A coreless motor drives each rotor of a toy quadcopter through a small pinion. Design that pinion; we'll use 400,000 a year.

The motor's shaft is 1 mm thick with a straight knurl that bites 0.05 mm a side. It points down from the motor's face at z = 53.5 mm above the floor and ends at z = 48.5. The motor's bearing nose reaches z = 53. The mating wheel is acetal: 56 teeth, module 0.4, 20°, profile shifted inward by 0.4 module, root diameter 21.1 mm, on 13 mm centres. Its teeth lie between z = 49 and 51, but it can rise 0.2 mm and sink 0.3 mm.

The pinion is pressed on first, then passes through a 5.2 mm hole with the motor. It sees up to 42,000 rpm and 1.2 mN m. Noise matters, since people fly in small gardens.

Centres of 13 mm at module 0.4 need 65 teeth in all, so against 56 this pinion has 9. So few teeth would be undercut and weak at the root. I shift the profile outward by 0.4 module, which matches the wheel's inward shift and brings the root diameter to 2.9 mm. That leaves almost 1 mm of wall round the bore.

The peak tooth load is 1.2 / 1.8 = 0.67 N. Moulded PA6 carries it, and is quieter against acetal than a metal pinion would be.

The teeth run from z = 48.7 to 51.7. This 3 mm covers the wheel at both ends of its float, and stays clear of the motor's nose. The tip diameter is 4.56 mm: it passes the 5.2 mm hole and keeps 0.18 mm from the wheel's root.

The bore is 0.97 mm, so the shaft is tight even before its knurl bites. A chamfer on the motor's side starts the press.

CAD program (build123d, mm):

```python
"""Pinion."""

import math
from build123d import *

DRAFT = 0.75
MODULE = 0.4
PINION_TEETH = 9
SHIFT = 0.4
BACKLASH = 0.1
MOTOR_SHAFT = 1
PINION_Z = 48.7
PINION_W = 3
PINION_BORE = 0.97


def tan(degrees):
    return math.tan(math.radians(degrees))


def polar(r, degrees, z=0):
    return Vector(r * math.cos(math.radians(degrees)), r * math.sin(math.radians(degrees)), z)


class Boss(BasePartObject):
    """A drafted round from its root to its tip, d across at the tip; subtracted, a cored hole."""

    def __init__(self, d, root, tip, draft=DRAFT, mode=Mode.ADD):
        at, high = Plane((0, 0, root), x_dir=(1, 0, 0), z_dir=(0, 0, tip - root)), abs(tip - root)
        solid = Solid.make_cone(d / 2 + high * tan(draft), d / 2, high, at) if draft else Solid.make_cylinder(d / 2, high, at)
        super().__init__(solid, mode=mode)


def toothed(teeth, shift, tip):
    """An involute wheel of 20 degrees, with a tooth on +x."""
    pitch, pressure = MODULE * teeth / 2, math.radians(20)
    base, root = pitch * math.cos(pressure), pitch - MODULE * (1.25 - shift)
    half_tooth = (MODULE * (math.pi / 2 + 2 * shift * math.tan(pressure)) - BACKLASH / 2) / (2 * pitch) + math.tan(pressure) - pressure
    low = max(base, root)
    flank = [(r, math.degrees(half_tooth - math.tan(a := math.acos(base / r)) + a)) for r in (low, 0.55 * low + 0.45 * tip, tip)]
    foot, edges = flank[0][1], []
    for k in range(teeth):
        at, following = 360 * k / teeth, 360 * (k + 1) / teeth
        edges += [Edge.make_three_point_arc(*(polar(r, at + side * a) for r, a in flank)) for side in (-1, 1)]
        edges += [Edge.make_line(polar(tip, at - flank[2][1]), polar(tip, at + flank[2][1])), Edge.make_line(polar(root, at + foot), polar(root, following - foot))]
        edges += [Edge.make_line(polar(root, at + side * foot), polar(low, at + side * foot)) for side in (-1, 1) if low > root]
    return Face(Wire(edges))


with BuildPart() as pinion:
    with BuildSketch(Plane.XY.offset(PINION_Z)):
        add(toothed(PINION_TEETH, SHIFT, MODULE * (PINION_TEETH / 2 + 0.8 + SHIFT)))
        Circle(PINION_BORE / 2, mode=Mode.SUBTRACT)
    extrude(amount=PINION_W)
    Boss(MOTOR_SHAFT - 0.1, PINION_Z + PINION_W, PINION_Z + PINION_W - 0.2, draft=45, mode=Mode.SUBTRACT)

result = pinion.part
```
